Samples for an atomic force microscope lie on this part, which is screwed to a floating glass slab. Its top must be 13 mm above the glass, at the height of the measuring beams.

Datum: middle of the slab, y to the rear.

- M4 threads in the glass, in 8 mm bushes: radius 73 mm, at -90, 30 and 150°
- A 2 mm deck surrounds it from radius 82 mm; on it a hose runs at radius 91 mm, its top 7 mm above the glass
- A 100 mm wafer, centred at (0,-8.1), rests against two 2 mm pins at its front
- Two clips turn on M3 screws at (±62,-10)
- Small fixtures need M2.5 threads at 20 mm; one thread takes a wire that drains charge

Payload is 5 kg, also at the rim. Tip and sample may drift 0.5 µm per 0.1 °C; other parts use 0.13. For service it must come off without levers on the glass. Ten a year.

Brass mills and taps cleanly, is not magnetic and conducts, and gold plating keeps its surface conductive for the drain wire. It costs some drift: from the middle to the wafer's far edge it grows 58 x 20.5e-6 = 1.2 µm/K, or 0.12 µm per 0.1 °C, which the limit allows.

The disc is 140 mm across and holds the whole wafer. It stands on three pads, 12 mm wide and 0.5 mm high, so it cannot rock, and each pad rests on glass round its bush.

The screws sit in three lugs, outside the wafer, with their heads sunk. With 50 N at the rim between two lugs, the third screw holds 50 x (70 - 36.5) / 109.5 = 15 N.

Beyond radius 80 mm the lugs are only 5 mm thick and pass 1 mm above the hose. An M3 thread in each, at radius 86 mm, takes a jacking screw that pushes on the deck.

The pin holes lie 51 mm from the wafer's centre and are 0.02 mm tight. The top has 31 M2.5 threads.

CAD program (FreeCAD, mm):

```python
"""Table."""

import FreeCAD as App
import Part
from FreeCAD import Vector
from math import cos, radians, sin, sqrt

COS30 = cos(radians(30))
PITCH = {2.5: 0.45, 3: 0.5, 4: 0.7, 5: 0.8, 6: 1, 8: 1.25, 12: 1.75}
TAP_DRILL = {2.5: 2.05, 3: 2.5, 4: 3.3, 5: 4.2, 6: 5, 8: 6.8, 12: 10.2}
CLEAR = {2.5: 2.9, 3: 3.4, 4: 4.5, 5: 5.5, 6: 6.6, 12: 14}
COUNTERBORE = {3: (6.5, 4.5), 4: (8, 4.5), 6: (11, 6.5)}
PRESS = 0.02
CORNER_ANGLES = (-90, 30, 150)
TABLE_D, TABLE_T, TABLE_SCREW_R, TABLE_PAD_D, TABLE_RELIEF = 140, 13, 73, 12, 0.5
LUG_R, LUG_W, LUG_T, LUG_ROOT, LUG_JACK_R = 96, 20, 5, 80, 86
LUG_FILLET = 8
TABLE_GRID = [(x, y) for x in range(-60, 61, 20) for y in range(-60, 61, 20) if abs(x) < 60 and x * x + y * y < 64**2]
TABLE_TAP = 5
CLIP_SCREWS = [(-62, -10), (62, -10)]
BEAM_Y = 7
WAFER_D = 100
TIP_Y = -BEAM_Y / COS30  # where the two length beams cross
WAFER_PIN_D = 2


def polar(angle, x, y):
    """The point (x, y) turned about the origin."""
    a = radians(angle)
    return x * cos(a) - y * sin(a), x * sin(a) + y * cos(a)


WAFER_PINS = [(x, y + TIP_Y) for x, y in (polar(a, (WAFER_D + WAFER_PIN_D) / 2, 0) for a in (-125, -55))]
TABLE_SCREWS = [polar(a, TABLE_SCREW_R, 0) for a in CORNER_ANGLES]
TABLE_JACKS = [polar(a, LUG_JACK_R, 0) for a in CORNER_ANGLES]


def drilled(part, points, d, depth):
    """Holes from the top face down."""
    holes = [Part.makeCylinder(d / 2, depth, Vector(x, y, TABLE_T - depth)) for x, y in points]
    return part.cut(Part.makeCompound(holes))


def tapped(part, points, m, depth):
    """A blind thread, with the tap drill three pitches deeper."""
    part = drilled(part, points, m, depth)
    return drilled(part, points, TAP_DRILL[m], depth + 3 * PITCH[m])


def counterbored(part, points, m, through):
    part = drilled(part, points, CLEAR[m], through)
    return drilled(part, points, *COUNTERBORE[m])


def outline():
    """The disc with its three lugs, their roots filleted."""
    disc_r, half_w = TABLE_D / 2, LUG_W / 2
    # one lug along +x: the centre of its root fillet, then the points along its side
    cy = half_w + LUG_FILLET
    centre = Vector(sqrt((disc_r + LUG_FILLET) ** 2 - cy**2), cy, 0)
    on_disc = centre * (disc_r / (disc_r + LUG_FILLET))
    on_lug = Vector(centre.x, half_w, 0)
    middle = centre + (on_disc + on_lug - centre * 2).normalize() * LUG_FILLET
    left = [on_disc, middle, on_lug, Vector(LUG_R - half_w, half_w, 0)]
    right = [Vector(v.x, -v.y, 0) for v in left]
    next_lug = Vector(*polar(120, right[0].x, right[0].y), 0)
    third = [
        Part.Arc(right[0], right[1], right[2]).toShape(),
        Part.LineSegment(right[2], right[3]).toShape(),
        Part.Arc(right[3], Vector(LUG_R, 0, 0), left[3]).toShape(),
        Part.LineSegment(left[3], left[2]).toShape(),
        Part.Arc(left[2], left[1], left[0]).toShape(),
        Part.Arc(left[0], Vector(*polar(60, disc_r, 0), 0), next_lug).toShape(),
    ]
    return Part.Wire([e.rotated(Vector(0, 0, 0), Vector(0, 0, 1), a) for a in CORNER_ANGLES for e in third])


table = Part.Face(outline()).extrude(Vector(0, 0, TABLE_T - TABLE_RELIEF))
table.translate(Vector(0, 0, TABLE_RELIEF))

# the air hose passes under the lugs, outside their jacking threads
hose = Part.makeCylinder(LUG_R + 1, TABLE_T - LUG_T).cut(Part.makeCylinder(LUG_ROOT, TABLE_T - LUG_T))
table = table.cut(hose)

# it stands on three pads
pads = [Part.makeCylinder(TABLE_PAD_D / 2, TABLE_RELIEF, Vector(x, y, 0)) for x, y in TABLE_SCREWS]
table = table.multiFuse(pads).removeSplitter()

table = counterbored(table, TABLE_SCREWS, 4, TABLE_T)
table = drilled(table, TABLE_JACKS, 3, LUG_T)
table = tapped(table, TABLE_GRID, 2.5, TABLE_TAP)
table = tapped(table, CLIP_SCREWS, 3, TABLE_TAP + 1)
table = drilled(table, WAFER_PINS, WAFER_PIN_D - PRESS, TABLE_T)

result = table.removeSplitter()
Part.show(result)
```
